- Load deck of a quadcopter: battery and payload are strapped on it, and it closes the frame above the electronics.
- Load: 160 N downward at full thrust, possibly all in one bay.
- From the frame's centre, nose toward −y, it rests on eight M3 posts at (±20, −112), (±21.5, −35), (±21.5, 35) and (±15.5, 150).
- Two 3 mm camera plates come up from below at x = ±13.5, centred on y = −93, with tabs 16.8 mm long. They need a little side play.
- Two battery leads, 6.3 mm thick, rise at x = ±3.25, y = 147.5. A rubber lip 1.6 mm thick must fit between them and the plate.
- A 20 mm strap passes through at y = −68.
- Propellers sweep from x = ±53 outward.
- 2,000 a year, outdoors.

The longest bay runs from y = 35 to 150. With the whole 160 N at its middle, the moment is 160 × 115 / 4 = 4.6 N m. At 2 mm thick the weakest slotted section there bears about 225 MPa; at 1.5 mm it would be about 400. Routed 7075-T6, with about 480 MPa yield, makes 2 mm a comfortable choice.

The plate is 52 mm wide at the middle posts, so the screw heads sit fully on metal, and it narrows toward the tail. That keeps it far inside the propellers.

An open notch at the rear, about 20 mm wide where the leads rise and wider at its mouth, takes both battery leads and their rubber lip. Because it is open, the plate can go on after the leads are in place. The camera slots give each tab 0.1 mm of play all round and have relieved corners. The strap slot is 22.5 × 14 mm. Five V-shaped slots and four small windows complete the pattern.

The model, in CadQuery:

```python
"""Top plate."""

import math
import cadquery as cq

M3_HOLE = 3.2
TOP_T = 2
NOSE_POST, MID_POST, TAIL_POST = (20, -112), (21.5, 35), (15.5, 150)
TOP_NOTCH = [(14.5, 158, 4), (7, 141, 6)]
TOP_HALF = [(0, -102, 20), (19.5, -118, 4.5), (24.5, -114, 4.5), (24.5, -70, 40), (26, -40, 40), (26, 78, 20), (21, 108, 20), (20.5, 153, 4), *TOP_NOTCH]
CHEVRON_YS, CHEVRON_HALF, CHEVRON_DROP, CHEVRON_W = (123, 98, 73, 8, -4), 11, 6, 4
TOP_WINDOW = [(14, 21, 1.5), (14, 35.5, 1.5), (5.5, 38, 1.5), (7, 23, 1.5)]
STRAP_SLOT = (22.5, 14, -68)  # width, length, place
CAMERA_Y = -93
CAMERA_W = 20
CAMERA_PLATE_T = 3
CAMERA_SPACER_L = 2
CAMERA_PLATE_X = CAMERA_W / 2 + CAMERA_SPACER_L
TAB_SLOT_L, TAB_R, TAB_PLAY = 17, 1.1, 0.1  # reliefs of TAB_R let the tabs seat in their slots; they have play on all four sides, which also lets the screws clamp the camera


def both_sides(x, y):
    return [(-x, y), (x, y)]


NOSE_POSTS = both_sides(*NOSE_POST)
MID_POSTS = both_sides(MID_POST[0], -MID_POST[1]) + both_sides(*MID_POST)
DECK_POSTS = MID_POSTS + both_sides(*TAIL_POST)


def outline(corners):
    """A polygon of (x, y, corner radius)."""
    points, ends = [cq.Vector(x, y) for x, y, _ in corners], []
    for k, (corner, (_, _, radius)) in enumerate(zip(points, corners)):
        back, on = (points[k - 1] - corner).normalized(), (points[(k + 1) % len(points)] - corner).normalized()
        reach = radius / math.tan(back.getAngle(on) / 2)
        ends.append((corner + back * reach, corner + on * reach))
    wire = cq.Workplane("XY").moveTo(ends[-1][1].x, ends[-1][1].y)
    for start, end in ends:
        wire = wire.lineTo(start.x, start.y).tangentArcPoint((end.x, end.y), relative=False)
    return wire.close()


def symmetric(half):
    """The right half's corners, and their mirror images."""
    return half + [(-x, y, r) for x, y, r in reversed(half) if x]


plate = outline(symmetric(TOP_HALF)).extrude(TOP_T)

# camera tab slots, with reliefs at their ends
tab_x = CAMERA_PLATE_X + CAMERA_PLATE_T / 2
tab_w = CAMERA_PLATE_T + 2 * TAB_PLAY
relief_y = TAB_SLOT_L / 2 - TAB_R
plate = (
    plate.pushPoints(both_sides(tab_x, CAMERA_Y))
    .rect(tab_w, TAB_SLOT_L)
    .cutBlind(TOP_T)
    .pushPoints(both_sides(tab_x, CAMERA_Y - relief_y) + both_sides(tab_x, CAMERA_Y + relief_y))
    .slot2D(tab_w + 2 * TAB_R, 2 * TAB_R)
    .cutBlind(TOP_T)
)

# windows
for sx in (-1, 1):
    for sy in (-1, 1):
        plate = plate.cut(outline([(sx * x, sy * y, r) for x, y, r in TOP_WINDOW]).extrude(TOP_T))

# V-shaped slots that point to the nose
chevron_l = math.hypot(CHEVRON_HALF, CHEVRON_DROP) + CHEVRON_W
chevron_angle = math.degrees(math.atan2(CHEVRON_DROP, CHEVRON_HALF))
for side in (-1, 1):
    plate = (
        plate.pushPoints([(side * CHEVRON_HALF / 2, y - CHEVRON_DROP / 2) for y in CHEVRON_YS])
        .slot2D(chevron_l, CHEVRON_W, side * chevron_angle)
        .cutBlind(TOP_T)
    )

# strap slot
strap_slot = (
    cq.Workplane("XY", origin=(0, STRAP_SLOT[2], 0))
    .rect(*STRAP_SLOT[:2])
    .extrude(TOP_T)
    .edges("|Z")
    .fillet(2)
)
plate = plate.cut(strap_slot)

# post holes
plate = plate.pushPoints(NOSE_POSTS + DECK_POSTS).circle(M3_HOLE / 2).cutBlind(TOP_T)

result = plate
```
